A very thin solar film on a live insect ends in two gold-coated tails. Each tail must be joined to a silver wire that carries the current to a converter. We need the piece that makes this joint.

- The smaller tail offers a flat landing 6.8 mm long and 5 mm wide, gold on its upper face. The film is only 4 µm thick. The piece may stand up to 1 mm over its edges.
- The wire is 0.15 mm thick, bare at the end, and arrives lengthwise over the tail's free end. At least 4 mm of it must touch the gold.
- Current: 14 mA at about 1 V, in full sun.
- The joint is made by hand on the animal, without heat or liquid.
- The insect moves, so the wire tugs lightly.
- 40 a year.

Solder is ruled out by the heat and conductive paint by the liquid, so the joint is a piece of conductive adhesive fabric tape pressed over wire and gold together. Current passes directly where they touch and also through the tape.

It is 7 mm long. With 5.5 mm of wire under it, 1.5 mm of tape is left beyond the wire's tip to stick to the film and hold the end down. At 5.5 mm wide it covers the whole 5 mm tail and stands 0.25 mm over each side, which allows for placing by hand. The tape is 0.25 mm thick, more than the wire, so it can bed round it.

The outline is a plain rectangle with 0.3 mm corner radii, laser cut flat from the roll. Forty a year do not justify a die.

CAD program (CadQuery, mm):

```python
"""Contact tab."""

import cadquery as cq

TAB_SIZE, TAB_THICK = (7, 5.5), 0.25


def cut_pad(length, width, thick, corner=0.5):
    return (
        cq.Workplane("XY")
        .rect(length, width)
        .extrude(thick)
        .edges("|Z")
        .fillet(corner)
    )


result = cut_pad(*TAB_SIZE, TAB_THICK, 0.3)
```
